Design the insulating housing of a rectifier module, 50,000 a year, for -40 to 110 °C. Heights are from the heat sink, x and y from the centre. It seals against a plate 97 x 77 x 3 mm, clear of the sink, over a circuit 91 x 48.5 mm. M6 screws with 12 mm washers clamp both at (±26.5, ±33.5); the front two sit in plate notches 8.7 mm wide. Terminal strips 1.5 mm thick rise at (±36.5, 22), 16 mm wide, and (±18.25, -22), 19 mm wide. They are folded inward at height 33.05 over M6 nuts at y = ±11.5, ending at y = 4 and -2.5. Screws tightened to 5 N m reach down to 21.6. Terminals need 8 mm through air and 12 mm over the surface. A sister module adds a rear terminal at x = 0. Liquid fills are poured inside.

Glass-filled, flame-retardant PBT is moulded in a tool of two halves, so every opening runs vertically and the walls have 0.75 degrees of draft. Side walls are 2.5 mm. The end walls are 4 mm, because no flange stands there and they must reach in over the plate to seal.

Hexagonal pockets 10.5 mm across flats stop the nuts turning. Blind wells below them take the screw tips and keep the fills off the threads. Strips pass through 2 mm slits with funnels beneath, and fold over an edge rounded to 1.5 mm.

The nearest strips are only 7 mm apart, so ribs 4.5 mm high stand between them. The fifth pocket and slit serve the sister module; here the slit is the filling hole. Its inner edge, over which her strip must fold, is rounded to 1.5 mm like the other four; left sharp, it would dig into the strip at the bend. The rim ends 0.4 mm above the heat sink, so that the plate bears first.

The model, in CadQuery:

```python
"""Case."""

import cadquery as cq
from math import copysign, cos, radians, tan

LENGTH, WIDTH, BODY_W, CORNER_R = 100, 80, 54.5, 2
PROUD, FLANGE_TOP, TOP = 0.4, 6.5, 33  # heights above the heat sink: rim, flanges, top
DRAFT, EDGE_R = 0.75, 0.4
WALL, END_WALL, ROOT_R = 2.5, 4, 0.6  # the end walls have no flange, and reach in over the baseplate to seal on it
RIM = 1.2
LINER = 0.9
BEAD_W, BEAD_H = 1.5, 0.6  # rebate for the glue bead round the chamber; a land of 1 or more dams it all round
RIB_T, RIB_H = 2.5, 4.5
GUSSET_T = 2
GUSSETS = [(40, 12.75, 14), (14, 5.5, 5)]  # x, reach, height; the rear flange has the same
FIX_X, FIX_Y, FIX_D, SLOT_Y = 26.5, 33.5, 6.5, 32  # ISO 4762 M6 screws on 53 x 67, with DIN 127 and ISO 7089 washers (12 across)
SLIT_W, AC_SLIT_L, DC_SLIT_L = 2, 17, 20
SLIT_LEAD, ANVIL_R = 0.6, 1.5  # a funnel under each slit, and the round edge that a tab is folded over
POCKET_AF, POCKET_H, POCKET_LEAD, WELL_D = 10.5, 5.5, 0.6, 7.5  # for ISO 4032 M6 nuts
WELL_H, BOSS_WALL = 7, 1.8
MARK_L, MARK_W, MARK_H, MARK_X = 5, 0.8, 0.3, 31.5  # polarity signs
WAVE_L, WAVE_RISE, WAVE_Y = 6, 0.6, 25
PLATE_T, PLATE_R = 3, 1.5  # thickness
PITCH, SCREW_Y, STEM_Y = 36.5, 11.5, 22
STRIP_T = 1.5
TAB_GAP = 0.05  # stem and tab spring back from the anvil by this
ANVIL_Y = STEM_Y - STRIP_T / 2 - TAB_GAP
SLIT_Y = ANVIL_Y + SLIT_W / 2
AC_SCREWS = [(-PITCH, SCREW_Y), (PITCH, SCREW_Y)]
DC_SCREWS = [(-PITCH / 2, -SCREW_Y), (PITCH / 2, -SCREW_Y)]
SCREWS = AC_SCREWS + DC_SCREWS
NUTS = [(x, y, 30) for x, y in SCREWS]  # flats toward the end walls
POCKETS = NUTS + [(0, SCREW_Y, 0)]  # the fifth stays empty
SLITS = [(x, SLIT_Y, AC_SLIT_L) for x in (-PITCH, 0, PITCH)] + [(x, -SLIT_Y, DC_SLIT_L) for x, _ in DC_SCREWS]
SLOTS = [(-FIX_X, -WIDTH / 2), (FIX_X, -WIDTH / 2)]
HOLES = [(-FIX_X, FIX_Y), (FIX_X, FIX_Y)]


def lean(z):
    """How far the drafted walls have come in at height z."""
    return (z - PROUD) * tan(radians(DRAFT))


def level(z):
    return cq.Workplane("XY", origin=(0, 0, z))


def rounded_rect(length, width, radius):
    return cq.Sketch().rect(length, width).vertices().fillet(radius)


def slot_sketch(z, width):
    return level(z).pushPoints(SLOTS).slot2D(2 * (WIDTH / 2 - SLOT_Y) + width, width, 90)


def chamber():
    # The room inside the walls, from the baseplate up
    return (
        level(PLATE_T)
        .placeSketch(rounded_rect(LENGTH - 2 * END_WALL, BODY_W - 2 * WALL, 1))
        .extrude(TOP - WALL - PLATE_T, taper=DRAFT)
        .edges(">Z")
        .fillet(ROOT_R)
    )


def barriers():
    """Ribs between the terminals, which lengthen the creepage; their ends slope at 45 degrees."""
    inset = 2 * (lean(TOP) + EDGE_R)
    front = [(x, -BODY_W / 4) for x in (-PITCH, 0, PITCH)]
    rear = [(x, BODY_W / 4) for x in (-PITCH / 2, PITCH / 2)]
    outline = (
        cq.Sketch()
        .rect(LENGTH, RIB_T)
        .push(front + rear)
        .rect(RIB_T, BODY_W / 2)
        .reset()
        .clean()
    )
    envelope = level(TOP).rect(LENGTH - inset, BODY_W - inset).extrude(RIB_H, taper=45)
    return (
        level(TOP)
        .placeSketch(outline)
        .extrude(RIB_H, taper=DRAFT)
        .intersect(envelope)
        .edges()
        .filter(lambda edge: edge.Center().z > TOP + 1)
        .fillet(EDGE_R / 2)
    )


def gusset(reach, height):
    """A triangular web between a flange and the wall."""
    root = BODY_W / 2 - WALL / 2
    toe = BODY_W / 2 + reach - EDGE_R
    crest = FLANGE_TOP + height
    profile = (
        cq.Workplane("YZ")
        .polyline([(root, FLANGE_TOP), (toe, FLANGE_TOP), (BODY_W / 2 - lean(crest), crest), (root, crest)])
        .close()
        .extrude(GUSSET_T, both=True)
    )
    return (
        level(FLANGE_TOP)
        .center(0, WIDTH / 2)
        .rect(GUSSET_T, WIDTH)
        .extrude(height, taper=DRAFT)
        .intersect(profile)
        .faces(">Y")
        .edges("not |X")
        .fillet(EDGE_R)
    )


def fixing_cores():
    """Slots in the front flange and holes in the rear one, widening upward."""
    width = FIX_D + 2 * lean(FLANGE_TOP)
    return (
        slot_sketch(0, width)
        .pushPoints(HOLES)
        .circle(width / 2)
        .extrude(FLANGE_TOP, taper=DRAFT)
        .mirror("XY", (0, 0, FLANGE_TOP / 2))
    )


def hexagon(across_flats):
    """A hexagon with a corner on the x axis."""
    return level(0).polygon(6, across_flats / cos(radians(30)))


def nut_pocket(wall=0):
    """Upside down: a hexagon with a lead-in, and a blind well for the screw's tip. With a wall, the boss round them."""
    lead = hexagon(POCKET_AF + 2 * POCKET_LEAD).extrude(2 * POCKET_LEAD, taper=45)
    well = level(POCKET_H + wall).circle(WELL_D / 2 + wall).extrude(WELL_H, taper=DRAFT)
    return (
        hexagon(POCKET_AF + 2 * wall)
        .extrude(POCKET_H + wall, taper=DRAFT)
        .union(lead)
        .union(well)
        .edges(">Z")
        .fillet(ROOT_R + wall / 2)
    )


def under_top(tool, x, y, turn):
    """Hang a pocket or boss from the top."""
    return tool.rotate((0, 0, 0), (1, 0, 0), 180).rotate((0, 0, 0), (0, 0, 1), turn).translate((x, y, TOP))


def bead_room():
    return (
        level(PLATE_T)
        .placeSketch(rounded_rect(LENGTH - 2 * (END_WALL - BEAD_W), BODY_W - 2 * (WALL - BEAD_W), 1 + BEAD_W))
        .extrude(BEAD_H)
    )


def wave():
    """The AC sign: two arcs, drawn with a pen of the mark's width."""
    radius = ((WAVE_L / 4) ** 2 + WAVE_RISE**2) / (2 * WAVE_RISE)
    pen = MARK_W / 2
    dx = pen * WAVE_L / 4 / radius
    dy = pen * (radius - WAVE_RISE) / radius
    return (
        level(TOP)
        .moveTo(-WAVE_L / 2 - dx, WAVE_Y + dy)
        .threePointArc((-WAVE_L / 4, WAVE_Y + WAVE_RISE + pen), (dx, WAVE_Y + dy))
        .threePointArc((WAVE_L / 4, WAVE_Y - WAVE_RISE + pen), (WAVE_L / 2 - dx, WAVE_Y + dy))
        .lineTo(WAVE_L / 2 + dx, WAVE_Y - dy)
        .threePointArc((WAVE_L / 4, WAVE_Y - WAVE_RISE - pen), (-dx, WAVE_Y - dy))
        .threePointArc((-WAVE_L / 4, WAVE_Y + WAVE_RISE - pen), (-WAVE_L / 2 + dx, WAVE_Y - dy))
        .close()
        .extrude(MARK_H)
    )


# Flanges and body
flanges, body = [
    level(PROUD)
    .placeSketch(rounded_rect(LENGTH, width, CORNER_R))
    .extrude(top - PROUD, taper=DRAFT)
    .edges(">Z")
    .fillet(EDGE_R)
    for width, top in ((WIDTH, FLANGE_TOP), (BODY_W, TOP))
]
case = flanges.union(body).union(barriers())
for x, reach, height in GUSSETS:
    web = gusset(reach, height)
    for side in (-1, 1):
        for turn in (0, 180):
            case = case.union(web.translate((side * x, 0, 0)).rotate((0, 0, 0), (0, 0, 1), turn))

# Recess for the baseplate, the chamber over it, and the fixings
recess = (
    level(PROUD)
    .placeSketch(rounded_rect(LENGTH - 2 * RIM, WIDTH - 2 * RIM, PLATE_R))
    .extrude(PLATE_T - PROUD)
    .cut(slot_sketch(PROUD, FIX_D + 2 * LINER).extrude(PLATE_T - PROUD))
)
case = case.cut(recess).cut(chamber()).cut(bead_room()).cut(fixing_cores())

# Bosses under the top
boss = nut_pocket(BOSS_WALL)
for x, y, turn in POCKETS:
    case = case.union(under_top(boss, x, y, turn))
ceiling_x, ceiling_y = LENGTH / 2 - END_WALL - 2, BODY_W / 2 - WALL - 2
case = case.edges(
    cq.selectors.BoxSelector(
        (-ceiling_x, -ceiling_y, TOP - WALL - 0.1),
        (ceiling_x, ceiling_y, TOP - WALL + 0.1),
        boundingbox=True,
    )
).fillet(ROOT_R)

# Nut pockets
pocket = nut_pocket()
for x, y, turn in POCKETS:
    case = case.cut(under_top(pocket, x, y, turn))

# Slits for the tabs; the fills are dispensed through the spare one
for x, y, length in SLITS:
    slit = (
        cq.Workplane("YZ", origin=(x, y, TOP - WALL))
        .polyline([
            (-SLIT_W / 2 - SLIT_LEAD, 0),
            (SLIT_W / 2 + SLIT_LEAD, 0),
            (SLIT_W / 2, SLIT_LEAD),
            (SLIT_W / 2, WALL),
            (-SLIT_W / 2, WALL),
            (-SLIT_W / 2, SLIT_LEAD),
        ])
        .close()
        .extrude(length / 2, both=True)
    )
    case = case.cut(slit)
anvils = [(x, copysign(ANVIL_Y, y), TOP) for x, y, _ in SLITS]
anvil_edges = [case.edges(cq.selectors.NearestToPointSelector(at)).val() for at in anvils]
case = case.newObject(anvil_edges).fillet(ANVIL_R)

# Plus, minus and AC signs
bars = level(TOP).pushPoints([(-MARK_X, -SLIT_Y), (MARK_X, -SLIT_Y)]).rect(MARK_L, MARK_W).extrude(MARK_H)
upright = level(TOP).center(-MARK_X, -SLIT_Y).rect(MARK_W, MARK_L).extrude(MARK_H)
case = case.union(bars.union(upright)).union(wave())

result = case
```
